On the end of a sliding table, 12 mm thick, this part drags a round stop carrier along and later pushes it home. The datum lies on the table's upper edge at that end, straight above the carrier's axis, which is 42 mm lower. The carrier's flat face is 54.5 mm across. Two bought shoulder screws with M5 threads, 6 mm to the left and right of the axis, do the pulling, with 483 N together. The return push is 415 N on the carrier's face. With the table home, 18 mm remain between its end and a fixed plate. Below the table the part moves in a notch 74 mm wide. Three are made a year, for work among oil and chips.

Pull and push both act well below a thin table, so the part is a plate that hangs from the table's end face. S235 flat bar, 8 mm thick, 48 mm wide and 54 mm high, only needs sawing and drilling in a jig. It leaves 13 mm on each side in the notch.

Two M5 screws, 36 mm apart, hold it at the middle of the table's edge. Two M5 threads on the carrier's axis take the shoulder screws through the full 8 mm. The flat face round them pushes the carrier back.

The pull tries to lever the plate off about its top edge. With 42 mm against 6 mm, the two fixing screws share 483 × 42 / 6 = 3380 N, or 1690 N each, which M5 screws can bear. The plate bends most along their line: 483 × 36 / (37 × 8² / 6) = 44 MPa.

The part in CadQuery (millimetres):

```python
"""Draw lug."""

import cadquery as cq

CLEARANCE = {3: 3.4, 4: 4.5, 5: 5.5, 6: 6.6, 8: 9, 10: 11}


class Room:
    """The space that a prismatic piece fills. Its lower front left corner is the piece's origin."""

    def __init__(self, x0, x1, y0, y1, z0, z1):
        self.x0, self.x1, self.y0, self.y1, self.z0, self.z1 = x0, x1, y0, y1, z0, z1
        self.size = (x1 - x0, y1 - y0, z1 - z0)
        self.z = (z0 + z1) / 2

    def end(self):
        """Sketch plane on the left end, in the machine's y and z; it extrudes to the right."""
        return cq.Workplane("YZ", origin=(0, -self.y0, -self.z0))


TABLE = Room(545, 989, 10, 286, 985, 997)
RING_Y = 150
RING_Z = 955
DRAW_LUG = Room(TABLE.x1, TABLE.x1 + 8, RING_Y - 24, RING_Y + 24, RING_Z - 12, TABLE.z1)
DRAW_LUG_SCREWS = [(RING_Y + y, TABLE.z) for y in (-18, 18)]
DRAW_SCREW_Y = (-6, 6)
DRAW_SCREW_PLACES = [(RING_Y + y, RING_Z) for y in DRAW_SCREW_Y]

lug = (
    cq.Workplane("XY")
    .box(*DRAW_LUG.size, centered=False)
    .copyWorkplane(DRAW_LUG.end())
    .pushPoints(DRAW_LUG_SCREWS)
    .circle(CLEARANCE[5] / 2)
    .extrude(DRAW_LUG.size[0], combine="cut")
    .copyWorkplane(DRAW_LUG.end())
    .pushPoints(DRAW_SCREW_PLACES)
    .circle(5 / 2)
    .extrude(DRAW_LUG.size[0], combine="cut")
)

result = lug
```
